We need a recovery point on a 2,010 kg tracked field machine, so that a winch can pull it out of soft ground. It sits on the inboard side of a steel frame tube, 100 x 100 x 6 with 12 mm outer corners, close behind the tube's front end and at mid-height. The winch hook is up to 22 mm thick and enters from the front. The pull is straight forward, along the tube, up to 5 kN: rolling drag in tilled soil plus a 10 % slope. The part lives outdoors in mud and is used a few times a season. Five a year.

The pull runs along the tube while the eye stands out sideways from it, so the plate is bent flatwise. That makes a short reach and a long root the main aims.

The eye is a 10 mm plate, laser-cut from S355 and welded to the tube. Its straight edge is 72 mm long, which just fits the tube's 76 mm flat. It reaches out 48 mm. The 26 mm hole takes the 22 mm hook and lies 23 mm from the tube.

The hook pulls on the back of the plate outside the hole, 36 to 48 mm from the tube. At the outer edge, 5 kN bends the root with 240 N m. On 72 x 10² / 6 = 1,200 mm³ that is 200 MPa, 56 % of the yield of 355 MPa. Outside the hole 12 mm of plate remains. The outer corners are rounded by 26 mm, so nothing sharp stands out beside the frame.

The model, in build123d:

```python
"""Tow eye. Its straight edge, on x = 0, is welded to the frame tube; z runs rearward along the tube."""

from build123d import *

PLATE = 10


def drill(d, points, start=-400, end=400, on=Plane.XY):
    with BuildSketch(on.offset(start)) as sketch:
        with Locations(*points):
            Circle(d / 2)
    extrude(sketch.sketch, end - start, mode=Mode.SUBTRACT)


def outline(points, radius=0):
    """A face through corners (x, y) or (x, y, its own radius)."""
    with BuildSketch() as sketch:
        Polygon(*[p[:2] for p in points], align=None)
        for p in points:
            if r := p[2] if len(p) > 2 else radius:
                fillet(sketch.vertices().sort_by_distance((*p[:2], 0))[0], r)
    return sketch.sketch


with BuildPart() as part:
    extrude(outline([(0, -36, 0), (48, -30, 26), (48, 30, 26), (0, 36, 0)]), PLATE)
    drill(26, [(23, 0)])

result = part.part
```
